- Job: one of two supports that carry a 10 kg belt-driven water pump on a machine frame, one along each side.
- Datum: the frame's surface, the pump's upright foot face, and the middle of the support's length.
- Pump side: two level M8 bolts, 125 mm apart and 45 mm above the frame. The pump can be set centrally, or 37.5 mm forward or back. The flat foot face ends 53.5 mm above the frame.
- Frame side: two M10 bolts, 136 mm apart about the middle, 18.5 mm out from the foot face. The pump must slide 50 mm along them to tension the belt.
- Load: half the pump's weight and half the reaction to 45 N m of drive torque.
- Surroundings: water spray and detergent.
- Quantity: 10,000 a year, left and right together.

An upright face and a flat frame call for an angle. It is 3 mm DC01 steel, pierced and blanked in a die, bent once and zinc plated against the spray.

The leg is 53 mm high, just inside the foot face, and the toe is 30 mm wide. Two slots in the toe, 74 x 10.5 mm, let the M10 bolts travel about 64 mm. They start 8 mm beyond the bend, so bending doesn't distort them, and a 20 mm washer lies flat.

The leg has 9.5 mm holes in the middle and at 62.5 and 100 mm each side of it, and slots in which a bolt can sit 25 mm from it. So M8 bolts 125 mm apart fit at -100/25, -62.5/62.5 and -25/100: the three pump positions. The pattern is symmetrical, so the same piece turned round serves the other side. The corners are rounded at R18 on the leg and R15 on the toe.

The model, in FreeCAD:

```python
"""Rail. The upright leg lies against the feet at y = 0; the toe points to -y."""

import math

import FreeCAD as App
import Part
from FreeCAD import Vector

SHAFT_HEIGHT = 107
RAIL_BOLT_Z = -62
RAIL_L = 240
RAIL_H = 53
RAIL_W = 30
RAIL_T = 3
RAIL_BEND = 2
RAIL_TOP_R = 18
RAIL_TOE_R = 15
RAIL_HOLES, RAIL_HOLE_D, RAIL_SLOT_X, RAIL_SLOT_L = (-100, -62.5, 0, 62.5, 100), 9.5, 31.25, 22
TOE_SLOT_X, TOE_SLOT_Y, TOE_SLOT = 68, 18.5, (74, 10.5)
SIDES = (-1, 1)


def slot(length, width, height):
    """Slot along X, centred on the origin, rising from z = 0."""
    r = width / 2
    x = length / 2 - r
    a, b, c, d = Vector(-x, -r, 0), Vector(x, -r, 0), Vector(x, r, 0), Vector(-x, r, 0)
    outline = Part.Wire([
        Part.LineSegment(a, b).toShape(),
        Part.Arc(b, Vector(x + r, 0, 0), c).toShape(),
        Part.LineSegment(c, d).toShape(),
        Part.Arc(d, Vector(-x - r, 0, 0), a).toShape(),
    ])
    return Part.Face(outline).extrude(Vector(0, 0, height))


def point(y, z):
    """Point of the profile at the left end of the rail."""
    return Vector(-RAIL_L / 2, y, z)


def bend_middle(radius):
    """Middle of the bend's arc with the given radius."""
    bend = RAIL_BEND + RAIL_T
    offset = radius * math.sqrt(0.5)
    return point(-bend + offset, bend - offset)


p = [
    point(0, RAIL_BEND + RAIL_T),
    point(0, RAIL_H),
    point(-RAIL_T, RAIL_H),
    point(-RAIL_T, RAIL_BEND + RAIL_T),
    point(-RAIL_BEND - RAIL_T, RAIL_T),
    point(-RAIL_W, RAIL_T),
    point(-RAIL_W, 0),
    point(-RAIL_BEND - RAIL_T, 0),
]
profile = Part.Wire([
    Part.LineSegment(p[0], p[1]).toShape(),
    Part.LineSegment(p[1], p[2]).toShape(),
    Part.LineSegment(p[2], p[3]).toShape(),
    Part.Arc(p[3], bend_middle(RAIL_BEND), p[4]).toShape(),
    Part.LineSegment(p[4], p[5]).toShape(),
    Part.LineSegment(p[5], p[6]).toShape(),
    Part.LineSegment(p[6], p[7]).toShape(),
    Part.Arc(p[7], bend_middle(RAIL_BEND + RAIL_T), p[0]).toShape(),
])
rail = Part.Face(profile).extrude(Vector(RAIL_L, 0, 0))

# Corners at both ends of the rail
end_edges = [e for e in rail.Edges if abs(e.CenterOfMass.x) > RAIL_L / 2 - 0.01]
top_edges = [e for e in end_edges if e.CenterOfMass.z > RAIL_H - 0.01]
rail = rail.makeFillet(RAIL_TOP_R, top_edges)
end_edges = [e for e in rail.Edges if abs(e.CenterOfMass.x) > RAIL_L / 2 - 0.01]
toe_edges = [e for e in end_edges if e.CenterOfMass.y < -RAIL_W + 0.01]
rail = rail.makeFillet(RAIL_TOE_R, toe_edges)

bolt_holes = [
    Part.makeCylinder(
        RAIL_HOLE_D / 2, RAIL_T, Vector(x, 0, SHAFT_HEIGHT + RAIL_BOLT_Z), Vector(0, -1, 0)
    )
    for x in RAIL_HOLES
]
bolt_slot = slot(RAIL_SLOT_L, RAIL_HOLE_D, RAIL_T).rotated(Vector(0, 0, 0), Vector(1, 0, 0), 90)
bolt_slots = [
    bolt_slot.translated(Vector(side * RAIL_SLOT_X, 0, SHAFT_HEIGHT + RAIL_BOLT_Z))
    for side in SIDES
]
toe_slots = [
    slot(*TOE_SLOT, RAIL_T).translated(Vector(side * TOE_SLOT_X, -TOE_SLOT_Y, 0))
    for side in SIDES
]

result = rail.cut(bolt_holes + bolt_slots + toe_slots)
Part.show(result)
```
